Two columns guide the table of a pallet lift and tie it to a yoke below; 800 a year.

- Bushes: oil-soaked sintered bronze, each pair sized to its own column for 0.008 to 0.018 mm of play on a 20 h6 shaft. They run on it between 78 and 293 mm from its lower end.
- Table above and yoke below are 316 mm apart, face to face. Each has a round seat, 3 mm deep, and an M8 screw on the column's axis. The screws need 20 N m.
- When the lift meets its top stop, each column is pulled with 377 N.
- A column goes in from below, through both bushes, without scraping them.
- Two shifts a day, a few strokes a minute.

Bronze bushes with so little play need a hard, smooth, true shaft. Ready-hardened shafting is faced to 322 mm overall, which is 316 mm plus a 3 mm seat at each end. It is ground under size and hard-chromed up to 20 h6, 19.988 mm.

Both ends are tapped M8, 22 mm deep. The stop's pull is about 10 MPa in an M8 screw, so the thread is sized by clamping, not by load. Chamfers of 1 mm at the ends lead the column through the bushes and into its seats.

Something has to take the 20 N m without marking the running surface. Two flats, 17 mm across and 8 mm high, are milled 23 mm from the lower end. They finish at 31 mm, so they stay 47 mm short of the bushes even at full lift.

The model, in FreeCAD:

```python
"""Guide column."""

import math
import FreeCAD as App
import Part
from FreeCAD import Vector

PITCH = {4: 0.7, 5: 0.8, 6: 1, 8: 1.25}  # ISO metric coarse
DRILL_POINT = 118
COLUMN_D, COLUMN_PLAY = 20, 0.012  # 20 h6 over the chrome; its two bushes are sized to it for 0.008 to 0.018 of play, and are renewed with it
COLUMN_FREE = 316  # between yoke and plate
COLUMN_SEAT = 3  # depth of the seats in plate and yoke
COLUMN_L = COLUMN_FREE + 2 * COLUMN_SEAT
COLUMN_CHAMFER = 1
COLUMN_FLATS, COLUMN_FLAT_Z, COLUMN_FLAT_H = 17, 23, 8
COLUMN_SCREW = 8
COLUMN_THREAD, COLUMN_DRILLED = 22, 26
DOWN = Vector(0, 0, -1)


def drilled(d, depth):
    """Cutter for a blind hole down from z = 0 that ends in the drill's point."""
    point = d / 2 / math.tan(math.radians(DRILL_POINT / 2))
    hole = Part.makeCylinder(d / 2, depth, Vector(0, 0, 0), DOWN)
    tip = Part.makeCone(d / 2, 0, point, Vector(0, 0, -depth), DOWN)
    return hole.fuse(tip)


def tapped(d, thread, depth):
    """Cutter for a blind tapped hole down from z = 0."""
    cutter = drilled(d - PITCH[d], depth)
    return cutter.fuse(Part.makeCylinder(d / 2, thread, Vector(0, 0, 0), DOWN)).removeSplitter()


def spanner_flats(across, height, z=0):
    """Cutter for two flats that face +x and -x."""
    right = Part.makeBox(across, 2 * across, height, Vector(across / 2, -across, z))
    left = Part.makeBox(across, 2 * across, height, Vector(-1.5 * across, -across, z))
    return Part.makeCompound([right, left])


column = Part.makeCylinder((COLUMN_D - COLUMN_PLAY) / 2, COLUMN_L)
column = column.makeChamfer(COLUMN_CHAMFER, [e for e in column.Edges if isinstance(e.Curve, Part.Circle)])

screw_hole = tapped(COLUMN_SCREW, COLUMN_THREAD, COLUMN_DRILLED)
column = column.cut(screw_hole.translated(Vector(0, 0, COLUMN_L)))
column = column.cut(screw_hole.rotated(Vector(0, 0, 0), Vector(1, 0, 0), 180))
column = column.cut(spanner_flats(COLUMN_FLATS, COLUMN_FLAT_H, COLUMN_FLAT_Z))

result = column.removeSplitter()
Part.show(result)
```
